The power module of a car charger is pushed up into its bay by hand, from below, and must meet two connectors at the top. A pair of guides, one at each side, leads it. Datum: the top of the shelf at the bay's mouth.

- The module is 300 mm wide, 88 mm deep and weighs 12 kg. When home, its body ends 438.5 mm above the shelf.
- Its rear face runs 2.3 mm in front of the cabinet's back sheet.
- Guide posts on the module enter the connectors over its last 25.5 mm of travel. They catch an offset of up to 4.5 mm.
- Other parts carry the module's weight once it is home.
- Shelf and back sheet are 1.5 mm steel.
- The cabinet is lifted in one piece and should be light.
- Outside air of -25 to 50 °C passes through the bay.
- 4,000 guides a year, two in each charger.

Each guide has to hold the module sideways and in depth, so I make it a channel that embraces the module's edge. It is laser-cut and bent from 1.5 mm mild steel, welded to shelf and back sheet, and coated with the cabinet. The same piece, turned round, serves the other side.

Inside, the channel is 89.6 mm wide, which leaves 0.8 mm on each face of the module. The rear flange fills the rest of the 2.3 mm to the back sheet and is welded there. The flanges reach 15 mm over the module.

The channel is 438.5 mm long, as far as the module goes. When the posts reach the connectors, 413 mm of the module are already guided, so the play can tilt it by only 1.6 / 413, or 0.2 degrees. The posts easily catch what offset remains.

Four windows of 56 x 80 mm in the web take 0.2 kg out of each guide.

The model, in CadQuery:

```python
"""Bay rail."""

import cadquery as cq

T = 1.5  # cabinet sheet; every sheet is bent at an inner radius of its thickness
MODULE_L = 440
MODULE_H = 88
BAY_PLAY = 0.8
BAY_FLANGE = 16
RAIL_WINDOW, RAIL_WINDOWS = (56, 80), 4

half, length = MODULE_H / 2 + BAY_PLAY + T, MODULE_L - T

inside = (
    cq.Workplane("XY")
    .box(BAY_FLANGE, 2 * (half - T), length, centered=(False, True, False))
    .edges("|Z and <X")
    .fillet(T)
)
windows = (
    cq.Workplane("YZ", origin=(0, 0, length / 2))
    .rarray(1, length / RAIL_WINDOWS, 1, RAIL_WINDOWS)
    .rect(*RAIL_WINDOW)
    .extrude(-T)
    .edges("|X")
    .fillet(12)
)
rail = (
    cq.Workplane("XY", origin=(-T, 0, 0))
    .box(BAY_FLANGE + T, 2 * half, length, centered=(False, True, False))
    .edges("|Z and <X")
    .fillet(2 * T)
    .cut(inside)
    .cut(windows)
)

result = rail
```
